A steel electronics box swings out of the front of a microscope's console on hinges at its left edge, and this part on its right side lets two screws hold it shut. With x to the right from the box's side wall, y back from the face of the frame's lock strip and z up from the box's lower edge, in mm, the box is 258 high and reaches from y = -5 to 86.5; the strip covers x = 14 to 30, with M5 threads at x = 20, z = 28 and 230, and a frame post begins at x = 30. The hinges carry the box's weight, so only handling and a pull by hand act here, indoors, and 60 consoles a year each need one.

The box's side wall and the lock strip stand at right angles, 14 mm apart, so a plain angle bridges them. It is laser-cut from 2 mm steel and bent once, then welded to the steel box and zinc plated with it.

The front leg is 28 mm wide. It lies flat on the strip, so the screws clamp metal to metal, and it ends 2 mm short of the frame post. Its two 5.5 mm holes are 8 mm from the outer edge, which gives the 8.5 mm screw heads full support.

The other leg, 20 mm long, runs backward along the box. Turned forward it would stand out well beyond the box's front, which is only 5 mm ahead of the strip. Running back, it passes the strip with 12 mm to spare.

The ear is as long as the box is high, 258 mm, so both screws pull on one continuous weld flange and the ear's ends line up with the box's edges when it is welded on.

The model, in FreeCAD:

```python
"""Lens lock ear.

x starts at the box's side wall and z at the box's lower edge; y starts at
the ear's front face, 2 mm ahead of the lock strip's face.
"""

import math
import FreeCAD as App
import Part
from FreeCAD import Vector

lens_right, lens_low, lens_high = 275, 212, 470
lens_locks = (240, 442)
ear_t = 2
lock_x = 295
clear = {5: 5.5}


def folded(width, depth, t, height):
    """Sheet bent once into an L, with its outer corner on the z axis."""
    r = t
    c = r + t
    outer = c - (r + t) * math.sqrt(0.5)
    inner = c - r * math.sqrt(0.5)
    edges = [
        Part.LineSegment(Vector(0, depth, 0), Vector(0, c, 0)),
        Part.Arc(Vector(0, c, 0), Vector(outer, outer, 0), Vector(c, 0, 0)),
        Part.LineSegment(Vector(c, 0, 0), Vector(width, 0, 0)),
        Part.LineSegment(Vector(width, 0, 0), Vector(width, t, 0)),
        Part.LineSegment(Vector(width, t, 0), Vector(c, t, 0)),
        Part.Arc(Vector(c, t, 0), Vector(inner, inner, 0), Vector(t, c, 0)),
        Part.LineSegment(Vector(t, c, 0), Vector(t, depth, 0)),
        Part.LineSegment(Vector(t, depth, 0), Vector(0, depth, 0)),
    ]
    profile = Part.Wire([e.toShape() for e in edges])
    return Part.Face(profile).extrude(Vector(0, 0, height))


def make_lens_lock_ear():
    ear = folded(lock_x + 8 - lens_right, 20, ear_t, lens_high - lens_low)
    holes = [
        Part.makeCylinder(
            clear[5] / 2,
            ear_t + 2,
            Vector(lock_x - lens_right, -1, z - lens_low),
            Vector(0, 1, 0),
        )
        for z in lens_locks
    ]
    return ear.cut(holes)


result = make_lens_lock_ear()
Part.show(result)
```
